A drone's folding arm needs a detent that keeps it open in flight and lets go in a crash. Design the sliding piece. Datum: hinge axis, at the link's underside; up is positive, mm.

- Guide in the link: 4.66 wide, its round end centred 6.6 from the hinge, from 0 to +3.0. It is open toward a hub of 6 diameter. The link's ceiling is at +5.4, and a round of 0.5 radius joins the hub to it.
- A slot in the guide's outer wall, 1.9 wide, has its floor at +1.7 and ends 10.1 from the hinge.
- Spring: 2.7 outside, under the ceiling; 4.6 N at 6.7 long, 7.9 N at 4.3.
- Fixed jaw below: top face at −0.2, reaching 4.9 from the hinge. Its 36° ramp passes 1.4 off the link's centreline at −2.3.
- Hold against 5.4 mN m with a factor of two or more; ride up over the jaw when forced.
- Arms fold left or right with the same piece, which must not fall out before fitting.
- Quantity: 800,000 a year.

Everything here depends on sliding under side load, so the material is acetal, moulded.

The plan is a D, 4.5 mm wide, with 0.08 mm a side in the guide. The keel reaches 2.3 mm below the link and has a 36° flank on both sides, so one piece serves arms that fold either way. The jaw loads it first at the ramp's outer end: 4.6 N x tan 36° x 4.9 mm = 16 mN m before friction, three times the 5.4 mN m.

The body is 5.3 mm high, which leaves 2.4 mm of travel to the ceiling; riding on top of the jaw takes 2.1. A blind pocket of 2.9 mm takes the spring over a 1 mm floor, and so gives it its 6.7 mm length. A small lug runs in the guide's slot and catches after a drop of 0.4 mm, so the button stays in a loose arm.

The model, in build123d:

```python
"""Latch button, drawn with the hinge on the z axis and the link's underside at z = 14. A detent: its keel bears on the lower jaw's ramp with 4.6 N and holds the arm on its open stop with 16 mN m before friction, against 5.4 from the rotor. A push of 3 to 5 N on the pod makes it climb, so a crash folds the arm before anything breaks."""

import math
from build123d import *

WALL = 1.0
DRAFT = 0.6
LINK_TOP = 20.4
LATCH_FACE, LATCH_X, LATCH_W, LATCH_BOTTOM, LATCH_TRAVEL = 3.2, 6.6, 4.5, 11.7, 2.4
LATCH_KEEL = 1.4
LATCH_RAMP = 36
LATCH_LUG = 16.1
SPRING_D = 2.7
LINK_CEILING = LINK_TOP - WALL
SPRING_SEAT = LATCH_BOTTOM + WALL


def tan(angle):
    return math.tan(math.radians(angle))


def outline(corners, z, inset=0):
    """The wire at height z through corners (x, y, radius), anticlockwise, its sides moved in by inset: one number, or one a side."""
    count = len(corners)
    insets = inset if isinstance(inset, list) else [inset] * count
    points = [Vector(c[0], c[1], z) for c in corners]
    ways = [(points[(k + 1) % count] - points[k]).normalized() for k in range(count)]
    turns = []
    for k, corner in enumerate(corners):
        before, after = ways[k - 1], ways[k]
        sine = before.cross(after).Z
        point = points[k] + (after * insets[k - 1] - before * insets[k]) / sine
        if len(corner) < 3 or not corner[2]:
            turns.append([point])
            continue
        radius = max(corner[2] - math.copysign(1, sine) * (insets[k - 1] + insets[k]) / 2, 0.2)
        half = math.acos(before.dot(after)) / 2
        leg = radius * math.tan(half)
        turns.append([point - before * leg, point + (after - before).normalized() * (radius / math.cos(half) - radius), point + after * leg])
    edges = []
    for turn, following in zip(turns, turns[1:] + turns[:1]):
        if len(turn) > 1:
            edges.append(Edge.make_three_point_arc(*turn))
        if (following[0] - turn[-1]).length > 1e-6:
            edges.append(Edge.make_line(turn[-1], following[0]))
    return Wire(edges)


def stack(corners, *levels):
    """A solid through an outline at several levels (z, inset)."""
    return Solid.make_loft([outline(corners, z, inset) for z, inset in levels], ruled=True)


def prism(corners, root, tip, draft=DRAFT, inset=0):
    """An outline drawn from the height root to the height tip, narrowing by the draft."""
    return stack(corners, (root, inset), (tip, inset + abs(tip - root) * tan(draft)))


def rectangle(xs, ys, radius=0):
    (x0, x1), (y0, y1) = sorted(xs), sorted(ys)
    return [(x0, y0, radius), (x1, y0, radius), (x1, y1, radius), (x0, y1, radius)]


def about(middle, size):
    return middle - size / 2, middle + size / 2


def rib(xs, ys, root, tip, draft=DRAFT, radius=0):
    """A block that has the given sizes at its tip and grows toward its root."""
    return stack(rectangle(xs, ys, radius), (root, -abs(tip - root) * tan(draft)), (tip, 0))


def peg(x, y, d, root, tip, draft=DRAFT):
    """A round boss or core pin that is d across at its tip and grows toward its root."""
    plane, length = Plane((x, y, tip), x_dir=(1, 0, 0), z_dir=(0, 0, root - tip)), abs(tip - root)
    return Solid.make_cone(d / 2, d / 2 + length * tan(draft), length, plane) if draft else Solid.make_cylinder(d / 2, length, plane)


def across(corners, x0, x1, inset=0):
    """A side view (y, z, radius), drawn across from x0 to x1."""
    return Plane.YZ * prism(corners, x0, x1, 0, inset)


def mirrored(half):
    return half + [(-c[0], *c[1:]) for c in reversed(half)]


def latch_plan(grow=0):
    end, half = LATCH_X + LATCH_W / 2 + grow, LATCH_W / 2 + grow
    return [(LATCH_FACE - grow, -half, 0.3), (end, -half, half), (end, half, half), (LATCH_FACE - grow, half, 0.3)]


def on_ramp(z):
    """Where the latch's ramp is at the height z, across the arm."""
    return LATCH_KEEL + (z - LATCH_BOTTOM) / tan(LATCH_RAMP), z


def spring_pocket():
    return peg(LATCH_X, 0, SPRING_D + 0.2, LINK_CEILING, SPRING_SEAT)


top = LINK_CEILING - LATCH_TRAVEL
with BuildPart() as button:
    add(stack(latch_plan(), (LATCH_BOTTOM, 0.35), (LATCH_BOTTOM + 0.3, 0.045), (LATCH_LUG, 0), (top - 0.3, 0.01), (top, [0.02, 0.02, 0.02, 0.35])))  # its top edge clears the round at the hub's root
    flank = [on_ramp(LATCH_BOTTOM - 0.1), on_ramp(LATCH_BOTTOM + 1), (LATCH_W, LINK_TOP)]
    add(across(mirrored(flank), 0, 12), mode=Mode.INTERSECT)
    # A lug keeps it in the link while the arm is off the body
    add(rib((LATCH_X + 1.7, LATCH_X + LATCH_W / 2 + 0.8), about(0, 1.6), LATCH_LUG, top, 0))
    add(spring_pocket(), mode=Mode.SUBTRACT)

result = button.part
```
